Design the underside of a waterproof RC steering servo, which closes the case and supports the control board. Sizes are in mm, z from the underside and x from the middle of the 40.1 x 20.1 footprint: the seam is at z 4.2, where the case has an eight-sided mouth 37.7 x 17.7 and a rebate 0.4 high round it for a gasket 0.55 wide and 1.15 high, centred on an outline 38.24 x 18.24. Four 2 mm screws at 35.6 x 15.6 come from below, with heads 3.6 x 1.1 that bear at z 1.2; the board, 15.5 wide and 0.8 thick, lies at z 2.6 and is held down at x 6; the motor's rim, 17.1 across at x -10, ends at z 5.0, and a grommet flange 6.6 wide hangs to z 4.6 at the rear. Yearly need: 100,000.

The cover must seat on its seam alone, or the gasket loses its squeeze. It is moulded in PA6-GF30 with a groove 0.48 mm deep; with the rebate that makes 0.88 mm for a 1.15 mm gasket, 23 per cent squeeze.

A lip 0.75 mm high locates the cover in the case's mouth with 0.12 mm a side. At full height it would come within 0.05 mm of the motor's rim, so it steps down there to z 4.6 and leaves 0.4 mm for a long motor. It steps down under the grommet's flange as well. What remains at the corners still locates the nose end.

Square reliefs 1.2 mm high hide the screw heads. The screws lie outside the groove, so they need no seals, and each head bears on about 6.5 mm². The floor is 1.2 mm thick; ledges over the reliefs, and two more at x 6, carry the board at z 2.6.

The part in CadQuery (millimetres):

```python
"""Bottom cover."""

import math
import cadquery as cq

LENGTH = 40.1
WIDTH = 20.1
CORNER_R = 1.0
WALL = 1.25
DRAFT = 0.5
ROOT_R = 0.4
FINE_LEAD_IN = 0.15
LOWER_SEAM = 4.2
END_X = (LENGTH - WIDTH) / 2  # centre of each eight-sided end of the room
RELIEF, RELIEF_H, FOOT_BEVEL = 5.2, 1.2, 0.4
FLOOR, COVER_ROOM, LIP_GAP_W = 1.2, 8.0, 5.4
SEAL_HALF = 9.12
GLAND_W, GLAND_BELOW, GLAND_ABOVE = 0.78, 0.48, 0.4
LIP_H, OCTAGON_CORE = 0.75, 7.4  # an outline's corner radius is its half width less the core
SCREW_L, SCREW_W = 35.6, 15.6
CASE_SCREW_HOLE = 2.15
SEAT_PLAY = 0.12
MESH_1_MODULE, MESH_1_PINION, MESH_1_WHEEL = 0.3, 8, 52
MESH_4_MODULE, MESH_4_PINION, MESH_4_WHEEL = 0.6, 10, 27
OUTPUT_X = 10.1
MIDDLE_X = OUTPUT_X - MESH_4_MODULE * (MESH_4_PINION + MESH_4_WHEEL) / 2
MOTOR_X = MIDDLE_X - MESH_1_MODULE * (MESH_1_PINION + MESH_1_WHEEL) / 2
RIB_T = 1.0
BOARD_RIB_X = 6.0
TOE_Y = 6.8
TOE_T = 0.85
MOTOR_D = 17.1
GLUE_GAP = 0.15
BOARD_Z = 2.6
NOTCH_W = 5.4
FLANGE_LAP = 0.6


def level(z):
    return cq.Workplane("XY", origin=(0, 0, z))


def octagon(half, nose_x=-END_X, rear_x=END_X):
    """Plan of the sealed room and of all that runs round it: half is the half width, the others are the centres of its ends."""
    short = half * math.tan(math.radians(22.5))
    upper = [(rear_x + half, short), (rear_x + short, half), (nose_x - short, half), (nose_x - half, short)]
    points = upper + [(x, -y) for x, y in reversed(upper)]
    return cq.Sketch().polygon(points + points[:1]).vertices().fillet(half - OCTAGON_CORE)


SCREWS = [(sx * SCREW_L / 2, sy * SCREW_W / 2) for sx in (-1, 1) for sy in (-1, 1)]
LIP_HALF = SEAL_HALF - GLAND_W / 2


def gland(seam, height):
    """Room for a gasket, from the seam up or down by that height."""
    core = level(seam).placeSketch(octagon(LIP_HALF)).extrude(height)
    return level(seam).placeSketch(octagon(LIP_HALF + GLAND_W)).extrude(height).cut(core)


def case_room(half, mouth, floor, **ends):
    """Drafted eight-sided room from z = mouth to z = floor, with its floor's edges rounded."""
    return (
        level(mouth)
        .placeSketch(octagon(half, **ends))
        .extrude(floor - mouth, taper=DRAFT)
        .faces("<Z" if floor < mouth else ">Z")
        .edges()
        .fillet(ROOT_R)
    )


cover = (
    level(LOWER_SEAM)
    .placeSketch(cq.Sketch().rect(LENGTH, WIDTH).vertices().fillet(CORNER_R))
    .extrude(-LOWER_SEAM, taper=DRAFT)
    .faces("<Z")
    .edges()
    .chamfer(FOOT_BEVEL)
)

# Seal groove, locating lip and the room of the board
cover = (
    cover.cut(gland(LOWER_SEAM, -GLAND_BELOW))
    .union(level(LOWER_SEAM).placeSketch(octagon(LIP_HALF)).extrude(LIP_H))
    .faces(">Z")
    .edges()
    .chamfer(FINE_LEAD_IN)
    .cut(case_room(COVER_ROOM, LOWER_SEAM + LIP_H, FLOOR))
)

# The lip steps down under the grommet's inner flange
cover = cover.cut(
    cq.Workplane("XY", origin=(END_X + COVER_ROOM, 0, LOWER_SEAM + GLAND_ABOVE)).box(
        2 * WALL, NOTCH_W + 2 * FLANGE_LAP + SEAT_PLAY, LIP_H, centered=(True, True, False)
    )
)

# It steps down under the motor's rim too, so that the cover seats on the seam alone; its four corners there still locate
motor_seat = (MOTOR_X, 0, LOWER_SEAM + GLAND_ABOVE)
cover = cover.cut(
    cq.Workplane("XY", origin=motor_seat).circle(MOTOR_D / 2 + GLUE_GAP).extrude(LIP_H)
).cut(
    cq.Workplane("XY", origin=motor_seat)
    .polarArray(COVER_ROOM, 90, 180, 5)
    .rect(2 * WALL, LIP_GAP_W)
    .extrude(LIP_H)
)

# Ledges for the board, over the reliefs and under the ribs of the middle case
cover = cover.union(
    level(FLOOR)
    .rarray(LENGTH - RELIEF - 2 * RIB_T, WIDTH - RELIEF - 2 * RIB_T, 2, 2)
    .rect(RELIEF, RELIEF)
    .extrude(BOARD_Z - FLOOR)
    .edges("|Z")
    .fillet(1.5)
).union(
    level(FLOOR)
    .pushPoints([(BOARD_RIB_X, sy * (TOE_Y + LIP_HALF) / 2) for sy in (-1, 1)])
    .rect(TOE_T, LIP_HALF - TOE_Y)
    .extrude(BOARD_Z - FLOOR)
)

# Corner reliefs for the screw heads
cover = cover.cut(
    level(0)
    .rarray(LENGTH, WIDTH, 2, 2)
    .rect(2 * RELIEF, 2 * RELIEF)
    .extrude(RELIEF_H)
    .edges("|Z")
    .fillet(2)
).cut(level(RELIEF_H).pushPoints(SCREWS).circle(CASE_SCREW_HOLE / 2).extrude(LOWER_SEAM))

result = cover
```
